Two standards hold a junction box of about 10 kg, 172 mm deep, in front of the base of a conveyor scale. Each stands against the outward flange edges of a 102 mm high channel rail and, measured up from the rail's lower edge, takes two M6 bolts of the box at 67 and 257 mm, with the box's back 30 mm in front of the flange edges. The weighed side, which sways by 1 mm and must never be touched, comes within 5 mm behind the plane of those edges and has a tube from 301 mm upward; the hall is dry with occasional splashes, and the yearly need is 400.

This is a short post that spaces the box off the rail and rises above it, close to a scale that it must not touch. A flat bar of 30 × 16 mm does that without any bending or welding of its own: its 30 mm depth is exactly the distance asked for, and it stands entirely in front of the flange edges.

The length is 280 mm. That leaves 23 mm of bar above the upper bolt and 21 mm of air below the weighed tube.

The box's weight acts about 86 + 30 = 116 mm in front of the rail, so each bar takes at most 98 × 0.116 / 2 = 5.7 N·m. Over a section modulus of 2,400 mm³ that is 2.4 MPa.

S235 is sawn, tapped M6 to a depth of 12 mm from the front, welded to both flange edges and coated with the base.

The model, in OpenSCAD:

```openscad
// Box standard.

$fn = 96;

BASE_Z = 290;
// carry the junction box
STANDARD = 30;
STANDARD_W = 16;
STANDARD_L = 280;
STANDARD_THREAD = 12;
BOX_Z = 477;
BOX_BOLT_UP = [-120, 70];
THREAD = 6;  // M6
COARSE = 1;
TAP_DRILL = 5;
// a blind hole is drilled so much deeper than its thread
PILOT_PITCHES = 2;
DRILL_POINT = 140;
eps = 0.01;

module drill(d, depth) {
    translate([0, 0, -eps])
        cylinder(d = d, h = depth + eps);
}

// A hole that ends in the drill's point.
module blind(d, depth) {
    point = d / 2 / tan(DRILL_POINT / 2);
    rotate_extrude()
        polygon([[0, -eps], [d / 2, -eps], [d / 2, depth], [0, depth + point]]);
}

module blind_thread(d, depth) {
    drill(d, depth);
    blind(TAP_DRILL, depth + PILOT_PITCHES * COARSE);
}

difference() {
    translate([-STANDARD_W / 2, -STANDARD / 2, 0])
        cube([STANDARD_W, STANDARD, STANDARD_L]);
    for (up = BOX_BOLT_UP)
        translate([0, -STANDARD / 2, BOX_Z - BASE_Z + up])
            rotate([-90, 0, 0])
                blind_thread(THREAD, STANDARD_THREAD);
}
```
